This bracket holds the shock absorber that halts a runaway gantry bridge. It is fixed to the vertical inner side of a runway tube, whose wall is 10 mm thick. Datum: that side, and the tube's underside.

The absorber has an M33 x 1.5 body, lies parallel to the tube, and must sit 86.5 out and 185 up. It pushes with up to 12 kN. The tube offers four M10 threads, 44 apart along it, at 45 and 150 up.

A toothed guide bar on its pad also runs along the tube. Together they stand 32 out, and the teeth begin 196 up. The bracket must not touch them. Each machine takes two, so 80 a year.

The absorber's place fixes most of the block. It is 110 deep, which leaves 7 mm of metal outside the thread, and 215 high, which leaves 13.5 above it. Along the tube it is 80 long, all of it threaded, so the absorber can be screwed in or out to set the stopping point and then locked.

The guide bar would run into the upper rear edge. A rebate 34 deep, starting 193 up, clears the bar by 2 mm and the teeth by 3.

The push acts 86.5 from the tube and tries to tip the block about its end. The far pair of M10 screws then takes about 7.7 kN each. Their counterbores are 70 deep, so 50 mm screws grip 40 of block and fill the wall.

Aluminium 6061-T6 bar is sawn to size; only the rebate and holes need machining.

The part in CadQuery (millimetres):

```python
"""Near end stop."""

import cadquery as cq

BEAM = 250
HALF = BEAM / 2
STOP_Z = 1585
X_BUFFER_Z = 1770
NEAR_STOP = (80, 110, 215)
STOP_SCREW = 22
ABSORBER = 33
MODULE = 2
RAIL_T = 20
PAD_T = 12
RAIL_MID = HALF + PAD_T + RAIL_T / 2  # from a beam's centre
X_RAIL_W = 82
X_RAIL_TOP = 1865
X_PITCH_Z = X_RAIL_TOP - X_RAIL_W
TRUCK_BLOCK_HALF = 52
PLATE_T = 25
TRUCK_Y = RAIL_MID + TRUCK_BLOCK_HALF
X_BUFFER_Y = TRUCK_Y + PLATE_T / 2
CLEAR = {10: 11}
COUNTERBORE = {10: 18}

STOP_REBATE = (PAD_T + RAIL_T + 2, X_PITCH_Z - MODULE - 3 - STOP_Z)  # depth, and height of its floor

long, deep, high = NEAR_STOP

stop = cq.Workplane("XY").box(long, deep, high, centered=(True, False, False))

# clears the pad and the guide rack
rebate = (
    cq.Workplane("XY", origin=(0, 0, STOP_REBATE[1]))
    .box(long, STOP_REBATE[0], high, centered=(True, False, False))
)
stop = stop.cut(rebate)

# beam screws, counterbored from the north face
stop = (
    stop.copyWorkplane(cq.Workplane("ZX", origin=(0, deep, 0)))
    .pushPoints([(z, x) for x in (-STOP_SCREW, STOP_SCREW) for z in (45, 150)])
    .cboreHole(CLEAR[10], COUNTERBORE[10], deep - 40)
)

# buffer thread, right through from the east face
stop = (
    stop.copyWorkplane(cq.Workplane("YZ", origin=(long / 2, 0, 0)))
    .pushPoints([(X_BUFFER_Y - HALF, X_BUFFER_Z - STOP_Z)])
    .hole(ABSORBER)
)

result = stop
```
